- Eight of these hang a drone's battery tray and camera mount from two payload rails: 16,000 a year.
- The rail is a thin-walled laminate tube, 12 mm outside. Datum: its axis.
- The hung plate lies beside and below the rail. Its top face is 4.5 mm under the axis and its edge 10.5 mm to the side. It has a 3.4 mm hole, 18.5 mm from the axis.
- Plates are 2 or 3 mm thick. The fitter reaches them only from below, with an M3 × 12 screw.
- The clamp must slide along the rail for balance, then hold.
- Load at a hard landing: up to 33 N downward each.

One screw from below should do both jobs: grip the rail and hold the plate. I draw a ring with a tab, slit through the middle. The lower half of the tab has a clearance hole and the upper half an M3 thread, so the screw that pulls the plate up also closes the ring.

The section is the same all along, so at this number it is extruded in 6063, cut into 17 mm slices, reamed, drilled, tapped and slit. An extruded bore is true only to about 0.2 mm either way, so the die leaves it at 11.6 mm and the reamer brings it to size before the slit is cut. The length spreads the grip on a thin tube.

The bore is 12.05 mm, which slides until it is tightened, and the ring's wall is 2 mm. It reaches 8 mm from the axis and clears the plate's edge by 2.5 mm. The tab is 9 mm high, which puts its lower face at the plate. The 1.5 mm slit leaves two halves of 3.75 mm, and 33 N at the screw bends one to only about 9 MPa.

The model, in CadQuery:

```python
"""Rail clamp. The rail's axis is the z axis; +y points down, to the plate."""

import cadquery as cq

CLEAR = {2.5: 2.9, 3: 3.4, 4: 4.5}
RUNNING = 0.05
RAIL_D = 12
CLIP_L, CLIP_WALL, CLIP_HALF, CLIP_SLIT, CLIP_SCREW, CLIP_TIP = 17, 2, 4.5, 1.5, 18.5, 5


def clip_section(d, screw, length):
    """An extruded ring with a tab."""
    tab = cq.Workplane("XY").box(screw + CLIP_TIP, 2 * CLIP_HALF, length, centered=(False, True, True))
    return (
        cq.Workplane("XY")
        .cylinder(length, d / 2 + CLIP_WALL)
        .union(tab)
        .edges("|Z")
        .fillet(1.5)
        .cut(cq.Workplane("XY").cylinder(length, (d + RUNNING) / 2))
    )


d = RAIL_D
screw = CLIP_SCREW
length = CLIP_L

slit = cq.Workplane("XY").box(screw + CLIP_TIP, CLIP_SLIT, length, centered=(False, True, True))
clear = cq.Workplane("XZ", origin=(screw, CLIP_HALF, 0)).circle(CLEAR[3] / 2).extrude(CLIP_HALF)
tap = cq.Workplane("XZ", origin=(screw, -CLIP_HALF, 0)).circle(3 / 2).extrude(-(CLIP_HALF + 1.5))

result = clip_section(d, screw, length).cut(slit).cut(clear).cut(tap)
```
